Under a translucent turning cap lies a thin diffusing film on a grid of walls. We need a piece that holds the film down, draws dark lines between its nine cells and catches the cap when it is squeezed.

Heights are from the film's top.
- Grid walls: 1.1 mm thick, 6.5 mm either side of the axis, in both directions.
- Two 3 mm spigots stand up 0.4 mm at (15.3, -6.5) and (-15.3, 6.5). A 1.4 mm pan-head screw goes down through each, head 2.7 mm across and 1.2 mm high.
- The cap's ceiling is at 3 mm. Its skirt leaves a radius of 20.9 mm.
- A coupling turns in the middle, 5.4 mm in radius from 1.4 mm upward and 4.5 mm below that.

The cap may be pressed with 30 N and still be turned, so contact must slide. In normal play nothing may touch. 60,000 a year.

A squeezed cap rubs on this piece, so it is dark acetal, which slides on polycarbonate. It is moulded with a flat underside.

Four bars, 1.8 mm wide and 1.2 mm thick, cover the grid's walls and leave a centre cell of 11.2 mm. They stay 5.6 mm off the axis, clear of the turning coupling. Feet of 4.6 mm round the screws have recesses for the spigots, which centre the frame.

Eight studs stand near the bars' ends, 18.9 mm from the axis, where a tipping cap comes down first. They end at 2.5 mm, which is 0.5 mm under a level cap. The screw heads end at about 2.4 mm, so the studs touch before them.

Each stud is 1.4 mm thick with a rounded end. If one took all 30 N, its flat tip would see 30 / 0.254 mm² = 118 MPa and flatten somewhat. That needs a test; the cap would still be 2.5 mm from the film at first touch.

The model, in build123d:

```python
"""Skid frame. Holds the film down on the grid's walls."""

from build123d import *

OVERALL = 76  # across opposite caps
CAP_WALL = 1.2
CORE = 47
DRAFT = 1
SLIP = 0.1  # locating and glued fits, and the bearings
SCREW_CLEAR = 1.6
BOARD_T = 0.8
PLATE_T = 1.2
NECK_H = 6.8
POST_OUT = 15.3
GRID_AT = 6.5
GRID_H = 3.7
SPIGOT_D = 3
SPIGOT_IN = 0.4
FILM_T = 0.2
SKID_BAR = 1.8  # the dark lines between the cells
SKID_T, SKID_FOOT_D, SKID_OUT, SKID_D, SKID_GAP = 1.2, 4.6, 17.7, 1.4, 0.5  # eight studs take a hard grip on the cap's rim and keep it off the film
FACE_Z = CORE / 2
MOUNT_Z = FACE_Z - PLATE_T
LED_Z = MOUNT_Z + NECK_H
GRID_Z = LED_Z + BOARD_T
FILM_Z = GRID_Z + GRID_H
SKID_Z = FILM_Z + FILM_T
CEILING_Z = OVERALL / 2 - CAP_WALL
SCREW_POSTS = [(POST_OUT, -GRID_AT), (-POST_OUT, GRID_AT)]  # the grid's screws go in from above
UP = (Align.CENTER, Align.CENTER, Align.MIN)


def level(z):
    return Plane.XY.offset(z)


with BuildPart() as frame:
    with BuildSketch():
        with PolarLocations(GRID_AT, 4):
            SlotCenterToCenter(2 * SKID_OUT, SKID_BAR, rotation=90)
        with Locations(*SCREW_POSTS):
            Circle(SKID_FOOT_D / 2)
    extrude(amount=SKID_T)
    with BuildSketch(level(SKID_T)):
        with PolarLocations(GRID_AT, 4), GridLocations(0, 2 * SKID_OUT, 1, 2):
            Circle(SKID_D / 2)
    extrude(amount=CEILING_Z - SKID_GAP - SKID_Z - SKID_T, taper=DRAFT)
    fillet(frame.edges().group_by(Axis.Z)[-1], 0.4)
    with Locations(*SCREW_POSTS):
        Cylinder((SPIGOT_D + SLIP) / 2, SPIGOT_IN, align=UP, mode=Mode.SUBTRACT)
        Hole(SCREW_CLEAR / 2)

result = frame.part
```
